- Job: a grip for picking up a back exoskeleton, or hanging it on a peg, when nobody wears it.
- It joins the backs of the two shoulder straps, which are faced with 1.5 mm nylon cloth that can be sewn through.
- Datum: the spine's middle. The ends start 66 mm to each side, at the same height, and run upward and inward at 47 degrees from upright.
- Four fingers must pass through, about 85 mm wide and 30 mm thick.
- Load: 2.6 kg, or 26 N; allow three times that for a snatch.
- It must lie soft, since it sits behind the wearer's neck.
- Rain and sun, -20 to 50 °C.
- 2,000 a year.

A snatch of 78 N is little for any woven strap, so comfort and hand room decide. Polyester webbing, 20 mm wide and 1.5 mm thick, is soft behind the neck, yet wide enough not to cut the fingers. It stands wet and sun.

Each end has 25 mm laid flat on the shoulder strap for stitching. At 47 degrees those laps reach 18 mm inward, which leaves about 95 mm between them for the hand.

The strip is about 200 mm long, so some 150 mm is free over that 95 mm. Laid round fingers 85 mm wide and 30 mm thick, the webbing needs about 30 + 85 + 30 = 145 mm, so four fingers fit. A much longer loop would flap and catch on shelves.

One straight hot cut at each end makes it and seals the weave. There is no hardware to press on the wearer.

CAD program (FreeCAD, mm):

```python
"""Carry loop."""

import math

import FreeCAD as App
import Part
from FreeCAD import Vector

POST_H = 13
WEB_T = 1.5
WEB_NARROW = 20
WEB = (-WEB_T / 2, WEB_T / 2)
SHOULDER_SHELL_T = 1.5
SHOULDER_PAD_T = 8
CARRY_X, CARRY_Z, CARRY_LEAN, CARRY_HALF = 66, 507, 47, (25, (65, 10, 18), 14, (-97, 20, -34), 9)


def sin(angle):
    return math.sin(math.radians(angle))


def cos(angle):
    return math.cos(math.radians(angle))


def tan(angle):
    return math.tan(math.radians(angle))


UPPER_Y = -POST_H


def mirrored(half):
    """The steps of a symmetric strap, from those of its first half."""
    return *half, *((*step[:2], -step[2]) if isinstance(step, tuple) else step for step in reversed(half))


CARRY_Y = UPPER_Y + SHOULDER_PAD_T + SHOULDER_SHELL_T + WEB_T / 2


# The flat pattern has u along it, v across it and h off its face.
def line_across(u, skew=0):
    """The ends of a line across the tape, on its low face."""
    return [Vector(u - v * tan(skew), v, WEB[0]) for v in (-WEB_NARROW / 2, WEB_NARROW / 2)]


def flat_run(start, end):
    """The flat tape between two lines across it."""
    outline = Part.makePolygon([start[0], end[0], end[1], start[1], start[0]])
    return Part.Face(outline).extrude(Vector(0, 0, WEB_T))


def round_fold(u, angle, radius, skew):
    """The tape rolled round a fold that begins at u, and the placement of the flat pattern after it."""
    start = Vector(u, 0, 0)
    across = Vector(cos(skew), sin(skew), 0)
    line = Vector(-sin(skew), cos(skew), 0)
    side = math.copysign(1, angle)
    centre = start + Vector(0, 0, side * radius)
    hinge = across.cross(Vector(0, 0, side))
    turn = abs(angle)
    width = radius * math.radians(turn)

    def turned(part):
        return App.Placement(Vector(0, 0, 0), App.Rotation(hinge, turn * part), centre)

    # a wide sector of the rolled cloth
    low, high = (start + Vector(0, 0, h) for h in WEB)
    reach = line * 50
    section = Part.makePolygon([low - reach, low + reach, high + reach, high - reach, low - reach])
    sector = Part.Face(section).revolve(centre, hinge, turn)

    # the tape's edge winds round the fold; it runs a little past the sector on all sides
    steps = [k / 24 for k in range(-1, 26)]
    edges = []
    for h in (2 * WEB[0], 2 * WEB[1]):
        corner = Vector(u + WEB_NARROW / 2 * tan(skew), -WEB_NARROW / 2, h)
        points = [turned(t).multVec(corner - line * (t * width * tan(skew))) for t in steps]
        curve = Part.BSplineCurve()
        curve.interpolate(Points=points, Parameters=steps)
        edges.append(curve.toShape())
    band = Part.makeRuledSurface(*edges).extrude(line * (WEB_NARROW / cos(skew)))

    after = turned(1) * App.Placement(across * -width, App.Rotation())
    return sector.common(band), after


x_dir, z_dir = Vector(sin(CARRY_LEAN), 0, cos(CARRY_LEAN)), Vector(0, 1, 0)
place = App.Placement(
    Vector(-CARRY_X, CARRY_Y, CARRY_Z),
    App.Rotation(x_dir, z_dir.cross(x_dir), z_dir, "ZXY"),
)

pieces = []
length = 0
begin = line_across(0)
for step in mirrored(CARRY_HALF):
    if isinstance(step, tuple):
        angle, radius, skew = step
        pieces.append(flat_run(begin, line_across(length, skew)).transformed(place.toMatrix()))
        bend, after = round_fold(length, angle, radius, skew)
        pieces.append(bend.transformed(place.toMatrix()))
        place = place * after
        length += radius * math.radians(abs(angle)) / cos(skew)
        begin = line_across(length, skew)
    else:
        length += step
pieces.append(flat_run(begin, line_across(length)).transformed(place.toMatrix()))

# Faces where two pieces meet occur twice; the others are the skin of the loop.
faces = [(face, face.CenterOfMass) for piece in pieces for face in piece.Faces]
skin = [
    face for face, middle in faces
    if sum((middle - other).Length < 0.01 for _, other in faces) == 1
]
cloth = Part.makeCompound(skin)
cloth.sewShape(1e-3)

result = Part.makeSolid(cloth.Shells[0])
Part.show(result)
```
